This part guides the two brushes of a small motor and holds its thermal protector. Zero is the part's face toward the cap, on the shaft's axis; positive is toward the cap, and sizes are in mm.

- The cap's flat face lies at +5.2 and can serve as a lid.
- Two cap pegs of 2 mm at (11.2, -11) and (-11.2, 11); their ends can be spread.
- Housing inside: radius 18, flats at Y = ±15, corners between them rounded to 6.
- Commutator: 15 across. Its hooks start at -2.5.
- Brushes on ±X: 4 wide, 5 high, 6 long, wearing by 2. A 0.9 braid leaves the side of each, at +4 and, when new, 12.3 from the axis: toward +Y from the brush on +X, toward -Y from the other.
- Behind each brush, a spring of 3.8 diameter, 3 long when fitted.
- For assembly, a 0.8 pin must hold each brush 0.6 back, and come out sideways. It lies in a groove across the brush's cap side, 1 wide and 0.9 deep, centred 10.5 from the axis when a new brush touches the commutator.
- Protector: 11 x 1.6 x 5, centred at Y = -11.5.
- Magnets, centred on ±X, end at -9.5 and must not creep toward the cap.
- Dry cabin, hot brushes; 200,000 a year.

The cap offers a lid, so the guides can be open channels. The whole part then comes out of a mould with a straight pull. I use PBT-GF30, which keeps its size in damp air better than polyamide; the brushes have only 0.1 mm of play a side.

The channels are 4.2 mm wide at the floor and 5.2 mm deep, and closed 16.5 mm from the axis, where the springs bear. A slot 3.7 mm long in one wall lets the braid follow the brush as it wears. A notch in the other wall takes the parking pin. Its middle lies 11.3 mm from the axis, 0.8 mm further out than the groove of a new brush that touches the commutator. The spring takes up 0.1 mm of play in the 1 mm notch and 0.1 mm in the brush's groove, so the brush stands 0.8 - 0.1 - 0.1 = 0.6 mm back; a notch only 0.6 mm further out would leave it 0.4 mm back. The braid's slot reaches 0.2 mm past the parked braid, so that the brush can be pushed back far enough to let the pin in.

The plate is 1.5 mm thick, which leaves 1 mm to the commutator's hooks. It clears the housing by 0.2 mm. One flat stands back by 1 mm, so that the stub of the mould's gate can't touch. Two holes take the cap's pegs, which are staked on the open back.

Four round posts hold the protector with 0.1 mm of play. Two curved lips reach down and stop 0.4 mm short of the magnets.

The part in CadQuery (millimetres):

```python
"""Brush holder. A plate with two channels, which the cap's face closes, and a seat for the protector."""

import math
import cadquery as cq

DRAFT = 0.6
RADIUS = 20
FLAT = 17
CORNER = 8
SHEET = 2
CAP_PLATE = 2
PEGS = [(11.2, -11), (-11.2, 11)]
PEG_D = 2
LAMINATIONS = 60
LAMINATION_T = 0.5
CORE_Z = -50.7
CORE_L = LAMINATIONS * LAMINATION_T
COMMUTATOR_D = 15
MAGNET_L = 38
MAGNET_PLAY = 0.4
MAGNET_Z = CORE_Z + (CORE_L - MAGNET_L) / 2
BRUSH_W = 4
BRUSH_H = 5
BRUSH_PLAY = 0.1
BRUSH_WEAR = 2
SPRING_SEAT = 16.5
PARK, PARK_X, PARK_W, BRAID_X, BRAID_D, BRAID_SLOT = 0.6, 10.5, 1, 12.3, 0.9, 1.8
PARK_PLAY = 0.2  # the spring takes up 0.1 between the 0.8 pin and its notch, and 0.1 in the brush's groove
HOLDER_T, GATE_ROOM = 1.5, 1  # the holder's gated flat stands so far from the housing, for the gate's stub of up to 0.5
HOLDER_Z = -CAP_PLATE - BRUSH_H - 2 * BRUSH_PLAY
PTC_Y = -11.5
PTC_L = 11
PTC_T = 1.6


def can_section(inset, height):
    """The housing's outline, a circle with two flats, so far in from its outside."""
    return (
        cq.Workplane("XY")
        .circle(RADIUS - inset)
        .extrude(height)
        .intersect(cq.Workplane("XY").rect(3 * RADIUS, 2 * (FLAT - inset)).extrude(height))
        .edges("|Z and (>Y or <Y)")
        .fillet(CORNER - inset)
    )


def slot_arc(z, radius, half_angle, width):
    """A slot along an arc about the origin, with its middle on +x."""
    a, w = math.radians(half_angle), width / 2
    c, s = math.cos(a), math.sin(a)
    outer, inner = radius + w, radius - w
    tip = (radius * c - w * s, radius * s + w * c)
    return (
        cq.Workplane("XY", origin=(0, 0, z))
        .moveTo(outer * c, -outer * s)
        .threePointArc((outer, 0), (outer * c, outer * s))
        .threePointArc(tip, (inner * c, inner * s))
        .threePointArc((inner, 0), (inner * c, -inner * s))
        .threePointArc((tip[0], -tip[1]), (outer * c, -outer * s))
        .close()
        .val()
    )


def magnet_stops(start, end):
    """Two curved lips along the housing's wall that end just short of the magnets."""
    narrowing = 2 * abs(end - start) * math.tan(math.radians(DRAFT))
    sections = [
        slot_arc(start, RADIUS - SHEET - 1, 30, 1.4),
        slot_arc(end, RADIUS - SHEET - 1, 30, 1.4 - narrowing),
    ]
    lip = cq.Workplane(obj=cq.Solid.makeLoft(sections, True))
    return lip.union(lip.rotate((0, 0, 0), (0, 0, 1), 180))


depth, inner = -CAP_PLATE - HOLDER_Z, COMMUTATOR_D / 2 + 0.8

plate = (
    can_section(SHEET + 0.2, -HOLDER_T)
    .cut(
        cq.Workplane("XY")
        .center(0, FLAT - SHEET)
        .rect(2 * RADIUS, 2 * GATE_ROOM)
        .extrude(-HOLDER_T)
    )
    .cut(cq.Workplane("XY").circle(inner - 0.2).extrude(-HOLDER_T))
    .cut(cq.Workplane("XY").pushPoints(PEGS).circle(PEG_D / 2 + 0.1).extrude(-HOLDER_T))
)

channel_end = SPRING_SEAT + 1.1
channel_w = BRUSH_W + 2 * BRUSH_PLAY
spread = 2 * depth * math.tan(math.radians(DRAFT))
channel = (
    cq.Workplane("XY", origin=((inner + channel_end) / 2, 0, 0))
    .placeSketch(cq.Sketch().rect(channel_end - inner, BRUSH_W + 2.8).vertices().fillet(0.9))
    .extrude(depth, taper=DRAFT)
    .cut(
        cq.Workplane("XY", origin=(SPRING_SEAT / 2, 0, 0))
        .rect(SPRING_SEAT, channel_w)
        .workplane(offset=depth)
        .rect(SPRING_SEAT + spread, channel_w + spread)
        .loft(ruled=True)
    )
    .cut(
        cq.Workplane("XY", origin=(BRAID_X + (PARK + PARK_PLAY - BRUSH_WEAR) / 2, BRUSH_W / 2, depth))
        .box(BRUSH_WEAR + PARK + PARK_PLAY + BRAID_D, 3, 2 * BRAID_SLOT)  # the braid follows the brush as it wears
    )
    .cut(
        cq.Workplane("XY", origin=(PARK_X + PARK + PARK_PLAY, -BRUSH_W / 2, depth))
        .box(PARK_W, 3, 2 * PARK_W)  # notch for the parking pin
    )
)

ptc_seat = (
    cq.Workplane("XY", origin=(0, PTC_Y, 0))
    .rarray(PTC_L - 4, PTC_T + 2.1, 2, 2)
    .circle(1)
    .extrude(depth, taper=DRAFT)
)

result = (
    plate
    .union(magnet_stops(-HOLDER_T, MAGNET_Z + MAGNET_L + MAGNET_PLAY - HOLDER_Z))
    .union(channel)
    .union(channel.rotate((0, 0, 0), (0, 0, 1), 180))
    .union(ptc_seat)
)
```
